Strap in a strapping machine runs round two guide rollers on its way from the coil. When the feed stops, the strap goes slack and can jump off. Each roller needs a keeper.

- Roller: 38 mm across its rims and 27.2 mm long, with a groove 30 mm across at its floor. It must turn freely.
- Axle: a screw with an 8 mm shoulder, 30 mm long, then an M6 thread that goes into a flat steel support at one end of the roller.
- The strap, 9 or 12 mm wide and up to 0.75 mm thick, touches the roller over part of one side. The packer threads it through by hand.
- Loads are light: only slack strap pushes on the keeper.
- The keeper must stay at the angle in which it is fitted.
- Make 2,000 a year.

A U round the roller closes the strap's path into an eye: the web lies over the strap, and the cheeks close both ends. It is laser-cut from 2 mm mild steel, folded twice and zinc-plated. The U is narrow for its depth, so the press brake needs a gooseneck punch.

The cheeks are 28 mm apart inside, which leaves the roller 0.4 mm at each end. The web is 22 mm from the axis. That is 3 mm off the rims, but 7 mm above the groove's floor, enough to push the strap through.

The two holes differ. The 8.6 mm one lets the axle's shoulder pass. The 6.4 mm one takes only the thread, so the shoulder's end clamps that cheek against the support. This holds the keeper's angle by friction, which is enough for slack strap, and the 30 mm shoulder keeps the cheeks from being drawn on to the roller. The cheeks' free corners are rounded to 6 mm.

The part in CadQuery (millimetres):

```python
"""Strap keeper. Closes an eye round a roller, so that slack strap stays on it; the axle's shoulder clamps its lower cheek."""

import cadquery as cq

AXLE_L = 30
KEEPER_T = 2
KEEPER_REACH = 23


def level(z):
    return cq.Workplane("XY", origin=(0, 0, z))


def bent_block(x0, x1, height, width, radius):
    """Block from x0 to x1, with its two far edges rounded."""
    return (
        cq.Workplane("XY", origin=(x0, 0, 0))
        .box(x1 - x0, width, height, centered=(False, True, True))
        .edges("|Y and >X")
        .fillet(radius)
    )


z = AXLE_L / 2
t = KEEPER_T
outside = bent_block(-9, KEEPER_REACH + t / 2, 2 * z + t, 24, 2 * t)
inside = bent_block(-9, KEEPER_REACH - t / 2, 2 * z - t, 24, t)

keeper = outside.cut(inside).edges("|Z and <X").fillet(6)
keeper = keeper.cut(level(-z).circle(6.4 / 2).extrude(KEEPER_T, both=True))
keeper = keeper.cut(level(z).circle(8.6 / 2).extrude(KEEPER_T, both=True))

result = keeper
```
